An overhead 110 kV line ends in an 80 mm wide flat with four M12 holes 40 mm apart, and this part joins it to the top of a transformer bushing, where a plain tinned brass stem, 30 mm in diameter and 50 mm high, rises from a flat shoulder. The joint must come apart with ordinary spanners, carry 10.5 A, and bear a sideways pull of 625 N from the line in any direction. It stands in the weather at -25 to 40 °C, should stay within 124 mm of the stem's axis so as not to shorten the air to the next phase, and is made 120 times a year.

The clamp's socket is 52 mm across, bored 30 mm wide and 52 mm deep, so it stands on the shoulder and clears the stem's tip by 2 mm. A 6 mm slit and a 3 mm cross cut free its jaws from the solid roof, so two M8 bolts can close them on the stem.

The pad is 80 mm wide and 12 mm thick, with four 13.5 mm holes. It reaches full width 15 mm above the socket, which leaves the line's flat its whole 80 by 80 mm to lie on.

A pull square to the pad is the worst case. The 18 mm rib ends 43 mm below the holes' centre, where 625 × 43 / (76 × 12² / 6) is about 15 MPa; the half ring beside the cross cut sees little more.

Investment casting forms socket, rib, lug and pad in one piece of brass CC754S. Tin plating protects the contact faces.

The model, in FreeCAD:

```python
"""HV terminal."""

import math

import FreeCAD as App
import Part
from FreeCAD import Vector

CAP_STEM_D = 30
PAD_W, PAD_T, PAD_HOLE, PAD_PITCH, PAD_EDGE = 80, 12, 13.5, 40, 20  # standard bar end 80
HV_SOCKET = (52, 60)
PAD_H = 96
PAD_SHOULDER = 15
PAD_INSET = 2
PAD_RIB_W = 18
SOCKET_ROOF, PINCH_W, PINCH_GAP, PINCH_OUT, PINCH_KERF = 8, 30, 6, 16, 3
X, Y = Vector(1, 0, 0), Vector(0, 1, 0)


def row(count, pitch):
    """Evenly spaced values about zero."""
    return [(k - (count - 1) / 2) * pitch for k in range(count)]


def corners(length, width):
    return [(x, y) for x in row(2, length) for y in row(2, width)]


def block(x, y, z):
    """A box between the limits x, y and z."""
    return Part.makeBox(x[1] - x[0], y[1] - y[0], z[1] - z[0], Vector(x[0], y[0], z[0]))


def prism(points, direction):
    """A closed outline through points, extruded along direction."""
    return Part.Face(Part.makePolygon(points + points[:1])).extrude(direction)


def pinch_bolts(socket):
    diameter, jaws = socket[0], socket[1] - SOCKET_ROOF - PINCH_KERF
    return [Vector((diameter + PINCH_OUT) / 2 - 1, -PINCH_W / 2, jaws / 2 + z) for z in row(2, jaws / 2)]


def terminal_casting(socket):
    """A socket with a lug for two pinch bolts at one side, and a flat pad that rises from the other, backed by a rib."""
    (diameter, height), w, face = socket, PAD_W / 2, PAD_INSET - socket[0] / 2
    heel, toe = face + PAD_T / 2, diameter / 2 - 5

    half = [(PAD_T / 2, height - 2 * SOCKET_ROOF), (w, height + PAD_SHOULDER), (w, height + PAD_H)]
    outline = half + [(-y, z) for y, z in half[::-1]]
    pad = prism([Vector(face, y, z) for y, z in outline], Vector(PAD_T, 0, 0))
    pad = pad.makeFillet(4, [e for e in pad.Edges
                             if abs(abs(e.CenterOfMass.y) - w) < 0.001 and abs(e.Length - PAD_T) < 0.001])

    profile = [(heel, height - 1), (toe, height - 1), (toe, height + 3), (heel, height + PAD_SHOULDER)]
    rib = prism([Vector(x, -PAD_RIB_W / 2, z) for x, z in profile], Vector(0, PAD_RIB_W, 0))
    part = pad.fuse(rib).removeSplitter()
    # Where the rib meets the pad
    part = part.makeFillet(1, [e for e in part.Edges
                               if abs(e.CenterOfMass.x - face - PAD_T) < 0.001
                               and abs(e.CenterOfMass.y) < PAD_RIB_W / 2 + 0.001
                               and height - 2 < e.CenterOfMass.z < height + PAD_SHOULDER])

    part = part.fuse(Part.makeCylinder(diameter / 2, height)).removeSplitter()
    # Where the pad and the rib stand on the top of the socket, without its rim
    part = part.makeFillet(1, [e for e in part.Edges
                               if abs(e.CenterOfMass.z - height) < 0.0001
                               and (type(e.Curve) is Part.Line or e.Length < 2)])

    jaws = height - SOCKET_ROOF - PINCH_KERF
    part = part.fuse(block((0, diameter / 2 + PINCH_OUT), row(2, PINCH_W), (0, jaws))).removeSplitter()
    # Where the sides and the top of the lug meet the socket
    part = part.makeFillet(1, [e for e in part.Edges
                               if e.CenterOfMass.x > 0 and 1 < e.CenterOfMass.z < jaws + 0.001
                               and all(abs(math.hypot(v.X, v.Y) - diameter / 2) < 0.001 for v in e.Vertexes)])
    return part


def pad_holes(socket):
    """Standard bar end 80."""
    return [Vector(PAD_INSET - socket[0] / 2, y, socket[1] + PAD_H - PAD_EDGE - PAD_PITCH / 2 + z)
            for y, z in corners(PAD_PITCH, PAD_PITCH)]


stem = CAP_STEM_D
socket = HV_SOCKET

diameter, depth = socket[0], socket[1] - SOCKET_ROOF
cuts = [Part.makeCylinder(PAD_HOLE / 2, PAD_T, p, X) for p in pad_holes(socket)]
cuts.append(Part.makeCylinder(stem / 2, depth))
cuts.append(block((0, diameter), row(2, PINCH_GAP), (0, depth)))
cuts.append(block((0, diameter), row(2, 2 * diameter), (depth - PINCH_KERF, depth)))
cuts += [Part.makeCylinder(8 / 2, PINCH_W, p, Y) for p in pinch_bolts(socket)]
cuts += [Part.makeCylinder(9 / 2, PINCH_W / 2, p, Y) for p in pinch_bolts(socket)]

part = terminal_casting(socket)
for tool in cuts:
    part = part.cut(tool)

result = part.removeSplitter()
Part.show(result)
```
